Background: the drive-end cover of a servo motor locates the motor on its machine and carries the front shaft bearing. Datum: mounting face, z to the rear.

- Machine: pilot 50 h7, 3 high in front; four M5 bolts on a 70 mm circle at 45°.
- Motor body: 60 mm square with a groove along each corner for the machine's bolts, starts at z 7.5, bore 54; sealed by an O-ring 51 x 1.5. M3 threads at (16.5, 26.5), repeated every 90°; screw heads, 5.5 x 3, stay behind z 0.
- Bearing 15 x 35 x 11, z 3 to 14, fitted from the rear. A flat ring holds it, with three M2.5 screws at radius 21.5, at 90, 210 and 330°.
- Lip seal 15 x 28 x 4, z -2.8 to 1.2, fitted from the front.
- Live windings begin at z 18.2, behind insulating paper at z 17.86.
- Bearing load 234 N radial, 90 N thrust either way. About 120 °C, water spray.
- 20,000 a year.

Pilot, bearing seat and body spigot must share one axis, while the rest is only shape. So the part is die-cast in A380 with about 0.5 mm of stock, and face, pilot, spigot and seats are turned.

The bearing stands in a boss that reaches back to z 14. A ring is cored out between boss and spigot, to avoid a thick lump; three ribs cross it and carry the retainer's M2.5 threads. A shoulder at z 3 takes outward thrust. It is 3.5 mm wide, because the wide part of the cast bore ends at z 3.5, which gives the whole shoulder 0.5 mm of stock. If it ran on to z 2.5, the lathe would find metal over only 0.9 mm of the width, and the bearing's own corner radius, at least 0.6 mm, would leave it 0.3 mm or less to stand on. The seat is 35.02 mm, with room for retaining compound, because warm aluminium grows away from the steel ring.

The M3 heads sit in notches 4 mm deep, 1 mm below the mounting face, with 3.5 mm of flange under them. The spigot is 4 mm long and has 0.03 mm of play in the bore. Its groove leaves 1.2 mm for the 1.5 mm cord, which is 20 % of squeeze.

CAD program (FreeCAD, mm):

```python
"""Front flange."""

import FreeCAD as App
import Part
from FreeCAD import Vector
from math import cos, radians, sin, tan

FRAME, CORNER_R = 60, 4.5
BOLT_CIRCLE, BOLT_HOLE = 70, 5.5  # IEC 60072 style 60 mm servo flange
PILOT_D, PILOT_H = 49.99, 3  # 50 h7
FLANGE_T = 7.5
SCREW_NEAR, SCREW_FAR = 16.5, 26.5  # body screws stand like a pinwheel, one beside each corner
NOTCH_R, NOTCH_Z = 3.3, 4
EDGE_BREAK, REAR_BREAK_ANGLE = 0.3, 30  # on both faces of the flange; steep at the rear, where the cutter must pass the spigot
RECESS_D, RECESS_Z, SEAL_BOSS_D = 44, -0.5, 32
FRAME_DRAFT, CAST_DRAFT, CORE_DRAFT, STOCK = 1, 1.5, 3, 0.5
M3_CLEAR = 3.4
TAP_DRILL = {2: 1.6, 2.5: 2.05, 3: 2.5, 4: 3.3}
FRONT_BORE = 54
SPIGOT_PLAY, SPIGOT_WALL, SPIGOT_L = 0.03, 3, 4
ORING_GAP = 1.2
ORING_GROOVE_W = 2
SEAL_D = 28
FRONT_BEARING, FRONT_BEARING_Z = (15, 35, 11), 3  # 6202
FRONT_SEAT_D = FRONT_BEARING[1] + 0.02  # H7, with room for retaining compound
FRONT_BOSS_D = 40
RETAINER_Z = FRONT_BEARING_Z + FRONT_BEARING[2]
RETAINER_R = 21.5
RETAINER_TAP = 6.5
RETAINER_DRILL = 8
Z_AXIS = Vector(0, 0, 1)


def polar(r, angle):
    return r * cos(radians(angle)), r * sin(radians(angle))


def turn(point, angle):
    x, y = point
    return x * cos(radians(angle)) - y * sin(radians(angle)), x * sin(radians(angle)) + y * cos(radians(angle))


def revolved(points):
    """(radius, z) points, revolved about Z."""
    wire = Part.makePolygon([Vector(r, 0, z) for r, z in [*points, points[0]]])
    return Part.Face(wire).revolve(Vector(0, 0, 0), Z_AXIS, 360)


def tapped(d, depth, drilled):
    """A blind tapped hole down from z = 0; it goes on at the tap drill's size, to a point."""
    r = TAP_DRILL[d] / 2
    return revolved([(0, 0), (d / 2, 0), (d / 2, -depth), (r, -depth), (r, -drilled), (0, -drilled - 0.6 * r)])


QUARTERS = (0, 90, 180, 270)
RETAINER_ANGLES = (90, 210, 330)
TIE_SCREWS = [turn((SCREW_NEAR, SCREW_FAR), a) for a in QUARTERS]
BOLTS = [polar(BOLT_CIRCLE / 2, 45 + a) for a in QUARTERS]
RETAINER_SCREWS = [polar(RETAINER_R, a) for a in RETAINER_ANGLES]


def frame_wire(inset, z):
    """The flange's rounded square, drawn in by inset."""
    h, c = FRAME / 2 - inset, FRAME / 2 - CORNER_R
    m = c + (h - c) * cos(radians(45))
    edges = []
    for a in QUARTERS:
        p = [Vector(*turn(q, a), z) for q in ((h, -c), (h, c), (m, m), (c, h))]
        edges += [Part.LineSegment(p[0], p[1]).toShape(), Part.Arc(p[1], p[2], p[3]).toShape()]
    return Part.Wire(edges)


def notch_wire(radius, z):
    """A screw notch, open to the flat."""
    x, y = SCREW_NEAR, SCREW_FAR
    arc = Part.Arc(Vector(x - radius, y, z), Vector(x, y - radius, z), Vector(x + radius, y, z))
    sides = Part.makePolygon([Vector(x + radius, y, z), Vector(x + radius, y + 8, z),
                              Vector(x - radius, y + 8, z), Vector(x - radius, y, z)])
    return Part.Wire([arc.toShape(), *sides.Edges])


def rib_wire(inset, z):
    x0, x1, y = RETAINER_R + 1 - 3.5 + inset, RETAINER_R + 1 + 3.5 - inset, 3.8 - inset
    return Part.makePolygon([Vector(x0, -y, z), Vector(x1, -y, z), Vector(x1, y, z), Vector(x0, y, z), Vector(x0, -y, z)])


GROOVE_Z = SPIGOT_L / 2 - 0.1  # middle of the O-ring groove, from the spigot's shoulder


def spigot_cut(bore, shoulder):
    """What the lathe takes off round the spigot for a bore: shoulder, O-ring groove and lead-in."""
    r, g, w = (bore - SPIGOT_PLAY) / 2, bore / 2 - ORING_GAP, ORING_GROOVE_W / 2
    points = [(45, 0), (r, 0), (r, GROOVE_Z - w), (g, GROOVE_Z - w), (g, GROOVE_Z + w), (r, GROOVE_Z + w),
              (r, SPIGOT_L - 0.5), (r - 0.5, SPIGOT_L), (r - 0.5, SPIGOT_L + 0.1), (45, SPIGOT_L + 0.1)]
    return revolved([(x, shoulder + z) for x, z in points])


def cone(r, z0, z1, draft):
    """Two (radius, z) points of a drafted wall that has radius r at z1; a positive draft is wider at z0."""
    return [(r + abs(z1 - z0) * tan(radians(draft)), z0), (r, z1)]


def flange_casting():
    rear, pocket, inside = FLANGE_T + STOCK, FRONT_BEARING_Z, FRONT_BORE / 2 - SPIGOT_WALL
    spigot_end, top = FLANGE_T + SPIGOT_L, RETAINER_Z + STOCK
    part = Part.makeLoft([frame_wire((rear + STOCK) * tan(radians(FRAME_DRAFT)), -STOCK), frame_wire(0, rear)], True, True)
    notch_r = NOTCH_R + 0.25
    notch = Part.makeLoft([notch_wire(notch_r, -STOCK),
                           notch_wire(notch_r - (NOTCH_Z + STOCK) * tan(radians(CORE_DRAFT)), NOTCH_Z)], True, True)
    part = part.cut([notch.rotated(Vector(0, 0, 0), Z_AXIS, a) for a in QUARTERS])
    # a cast bevel, deeper than the stock, so that the turned face has no sharp edge
    part = part.makeChamfer(STOCK + EDGE_BREAK, [e for e in part.Edges if e.CenterOfMass.z < 0.01 - STOCK])
    # pilot with its recess and seal boss
    pilot = revolved([(0, 0), (PILOT_D / 2 + STOCK + 0.1, 0), (PILOT_D / 2 + STOCK, -PILOT_H), (RECESS_D / 2, -PILOT_H),
                      (RECESS_D / 2 - 0.6, RECESS_Z - 0.2), (SEAL_BOSS_D / 2 + 1.4, RECESS_Z - 0.2),
                      (SEAL_BOSS_D / 2, -PILOT_H), (0, -PILOT_H)])
    part = part.fuse(pilot).removeSplitter()
    # spigot, cored ring and bearing boss
    spigot = revolved([(0, rear), *cone(FRONT_BORE / 2 + STOCK, rear, spigot_end, CAST_DRAFT), (0, spigot_end)])
    part = part.fuse(spigot).removeSplitter()
    boss = cone(FRONT_BOSS_D / 2, pocket, top, CORE_DRAFT)
    part = part.fuse(revolved([(0, pocket), *boss, (0, top)])).removeSplitter()
    cored = revolved([*boss[::-1], *cone(inside, pocket, spigot_end, -CORE_DRAFT), (inside, top)])
    cored = cored.makeFillet(1, [e for e in cored.Edges if e.CenterOfMass.z < pocket + 0.01])
    part = part.cut(cored)
    # three ribs, each with a boss for the retainer
    rib = Part.makeLoft([rib_wire(0, pocket), rib_wire((spigot_end - pocket) * tan(radians(CORE_DRAFT)), spigot_end)], True, True)
    for a in RETAINER_ANGLES:
        part = part.fuse(rib.rotated(Vector(0, 0, 0), Z_AXIS, a))
    part = part.removeSplitter()
    for x, y in RETAINER_SCREWS:
        part = part.fuse(Part.makeCone(3.2, 3, top - spigot_end, Vector(x, y, spigot_end)))
    part = part.removeSplitter()
    # cast bore; its step leaves stock on the bearing's shoulder
    return part.cut(revolved([(0, -PILOT_H), *cone(SEAL_D / 2 - STOCK, pocket + STOCK, -PILOT_H, -CORE_DRAFT)[::-1],
                              *cone(FRONT_BEARING[1] / 2 - 0.3, pocket + STOCK, top, -CORE_DRAFT), (0, top)]))


def rear_break():
    """What comes off round the flange's rear edge: EDGE_BREAK on the face, more along the drafted wall."""
    draft = radians(FRAME_DRAFT)
    length = EDGE_BREAK / tan(radians(REAR_BREAK_ANGLE))
    slope = (EDGE_BREAK - length * sin(draft)) / (length * cos(draft))
    inset = STOCK * tan(draft) + EDGE_BREAK
    core = Part.makeLoft([frame_wire(inset - slope, FLANGE_T - 1), frame_wire(inset + slope * STOCK, FLANGE_T + STOCK)], True, True)
    return Part.makeBox(80, 80, 1 + STOCK, Vector(-40, -40, FLANGE_T - 1)).cut(core)


seat, seal = FRONT_SEAT_D / 2, SEAL_D / 2
part = flange_casting()
# face and pilot
part = part.cut(revolved([(45, 0), (PILOT_D / 2, 0), (PILOT_D / 2, 0.3 - PILOT_H), (PILOT_D / 2 - 0.3, -PILOT_H), (45, -PILOT_H)]))
part = part.cut(spigot_cut(FRONT_BORE, FLANGE_T))
part = part.cut(rear_break())
# seal seat, bearing seat and the retainer's face
part = part.cut(revolved([(0, -PILOT_H), (seal + 0.4, -PILOT_H), (seal, 0.4 - PILOT_H), (seal, FRONT_BEARING_Z), (seat, FRONT_BEARING_Z),
                          (seat, RETAINER_Z - 0.4), (seat + 0.4, RETAINER_Z), (26, RETAINER_Z), (26, RETAINER_Z + 1), (0, RETAINER_Z + 1)]))
holes = [Part.makeCylinder(BOLT_HOLE / 2, FLANGE_T + 2, Vector(x, y, -1)) for x, y in BOLTS]
holes += [Part.makeCylinder(M3_CLEAR / 2, FLANGE_T + 2, Vector(x, y, -1)) for x, y in TIE_SCREWS]
holes += [tapped(2.5, RETAINER_TAP, RETAINER_DRILL).translated(Vector(x, y, RETAINER_Z)) for x, y in RETAINER_SCREWS]
part = part.cut(holes)

result = part.removeSplitter()
Part.show(result)
```
